Road dust must stay out of a motor's driver electronics where two plugs leave through a notch in the rear cover. We need 1,000 closures a year.

Take x across the notch from its middle, and y from the board's component face toward the cover's floor.

- Notch: x = -14 to 14, y = -4.1 to 8.7. The cover wall is 5.5 mm deep here.
- Power plug: centred at x = -3.7, 16 mm wide, y = 0 to 8.7.
- Data plug: centred at x = 8.4, 6 mm wide, y = 0 to 4.6.
- The closure is fixed to the motor's end shield, along y = -4.1, before the cover slides on.
- It must yield to small errors in the plugs' places and put no load on them.

Dust is the only load here, so a soft foam profile is enough, and it gives way if a plug sits slightly off. I laser-cut it from 3 mm sheet, which fits within the 5.5 mm wall. Cutting needs no tool and leaves clean edges on the 1.7 mm strip between the two slots, which the plugs squeeze to 1.1 mm.

The outline is 28.6 x 13.1 mm, which is 0.3 mm over the notch at both sides and at the cover's floor. Each slot edge that faces a plug lies 0.3 mm inside that plug's outline. The power plug reaches the cover's floor, so its slot, 15.4 mm wide, runs from y = 0.3 out through that edge. The data plug's slot is 5.4 x 4 mm and stays closed all round. A continuous band 4.4 mm high below the slots keeps the seal in one piece and gives the edge that is bonded to the end shield.

The squeeze is there to keep the dust out: fine road dust is under 0.1 mm and would pass slots with 0.2 mm to spare at the plugs, and foam cut to the notch's own size would only touch the cover. Over the power plug there is no foam at all, only a 16 mm seam to the cover's floor, which any error in height opens. I close that seam with a bead of soft butyl sealant from outside, once the cover and the plug are in place. It has to be laid anew whenever the plug has been out.

The squeezed foam then presses on the plugs, and the brief allows no load. At opposite edges the push mostly cancels, but below the power plug nothing opposes it: with foam that takes at most 10 kPa at this squeeze, it is 16 x 3 mm x 10 kPa = 0.5 N. Foam that seals can't do without some push, so that need is missed until the buyer names a load that the plugs may bear. Whether to put this 0.5 N to the buyer is for the lead engineer to decide.

The part in CadQuery (millimetres):

```python
"""Large port seal. Closes a notch of the rear cover round its plugs: x runs across the port, and y from the board's parts toward the cover's floor."""

import cadquery as cq

length = 74
port_width = 28
plugs = ((-3.7, 16, 8.7), (8.4, 6, 4.6))  # in a port: place across it, width, height; XT60 and JST GH
SHIELD_RIM = 1.5
BOARD_GAP = 2.5
BOARD = 1.6
COVER_HEIGHT = 14
COVER_END = 1.2
PORT_SEAL = 3
SEAL_SQUEEZE = 0.3  # the free foam's overlap with each plug, the notch's sides and the cover's floor

back = COVER_HEIGHT + SHIELD_RIM - length
board = back - SHIELD_RIM - BOARD_GAP

floor, shield = length - COVER_END + board - BOARD, -BOARD - BOARD_GAP
top = floor + SEAL_SQUEEZE

seal = (
    cq.Workplane("XY")
    .center(0, (top + shield) / 2)
    .rect(port_width + 2 * SEAL_SQUEEZE, top - shield)
    .extrude(PORT_SEAL)
)
for aside, width, height in plugs:
    end = height - SEAL_SQUEEZE if height < floor - SEAL_SQUEEZE else top + 1  # over a plug that reaches the floor the slot is open, and butyl closes the seam
    slot = (
        cq.Workplane("XY")
        .center(aside, (end + SEAL_SQUEEZE) / 2)
        .rect(width - 2 * SEAL_SQUEEZE, end - SEAL_SQUEEZE)
        .extrude(PORT_SEAL)
    )
    seal = seal.cut(slot)

result = seal
```
